- The washable wiping cloth of a robot vacuum with mop.
- It lies under a flat holder, 3 mm above the floor, and should be pressed on by the robot's weight.
- Holder's outline, from the robot's centre, x forward: rear arc of 157.6 mm radius; sides at y ±136; front edge at x −47, set back to x −60.5 between y ±73.
- Four hook tapes on the holder grip it, at (−75, ±108), (−80, 0) and (−128, 0), each 16 mm along x and 44 mm along y.
- Water arrives from above at four points, (−86, ±62) and (−111, ±23), and must spread sideways.
- A small roller, 7.4 mm across and 4 mm wide, at x −151 on the centre line, must reach past the cloth.
- It is dragged over hard floors at 0.3 m/s.
- 100,000 a year, plus spares.

Felt soaks up the drips, spreads them between its fibres and clings to the hook tapes without sewn loops. It peels off for washing.

It is 4 mm thick in 3 mm of room. The robot's tail therefore rests on it, and part of the weight presses it on the floor. That does not squeeze it by the full 1 mm: even the whole robot, 2.84 kg or 28 N on about 210 cm², would press with only 1.3 kPa, and felt commonly takes several times that to give a quarter of its thickness. Instead the tail rides up by most of the 1 mm, and the cloth follows only very slight hollows in the floor.

The cloth follows the holder's outline, so it wipes the full 272 mm width. At the tail a notch reaches forward to x −144. That is 3.3 mm ahead of the roller, which stays free to turn. Corners are rounded, those along the rear arc by 8 mm, so they are less likely to catch and curl.

All this is one flat outline, cut from the roll with a steel-rule die.

The part in CadQuery (millimetres):

```python
"""Mop cloth."""

from math import hypot
import cadquery as cq

CLOTH_T = 4  # 1 mm more than the room under the holder, so that the robot's weight presses it on the floor
MOP_X, MOP_Y, MOP_R, MOP_NOTCH, MOP_TAIL = -47, 136, 157.6, (-60.5, 73, 83), (-144, 34, 46)


def mop_outline():
    x, y0, y1 = MOP_NOTCH
    half = [(x, y0), (MOP_X, y1), (MOP_X, MOP_Y), (-170, MOP_Y)]
    return (
        cq.Workplane("XY")
        .polyline(half + [(px, -py) for px, py in half[::-1]])
        .close()
        .extrude(CLOTH_T)
        .edges("|Z").edges(">Y or <Y").edges(">X").fillet(7)
        .edges("|Z").filter(lambda e: abs(abs(e.Center().y) - y1) < 0.01).fillet(5)
        .edges("|Z").filter(lambda e: abs(abs(e.Center().y) - y0) < 0.01).fillet(4)
        .intersect(cq.Workplane("XY").circle(MOP_R).extrude(CLOTH_T))
    )


x, y0, y1 = MOP_TAIL
notch = (
    cq.Workplane("XY")
    .polyline([(x, -y0), (x, y0), (x - 16, 2 * y1 - y0 - 4), (-175, y1 + 10), (-175, -y1 - 10), (x - 16, y0 + 4 - 2 * y1)])
    .close()
    .extrude(CLOTH_T)
    .edges("|Z and >X").fillet(3)
)
cloth = (
    mop_outline()
    .cut(notch)
    .edges("|Z")
    .filter(lambda e: abs(hypot(e.Center().x, e.Center().y) - MOP_R) < 0.01)
    .fillet(8)
)

result = cloth
```
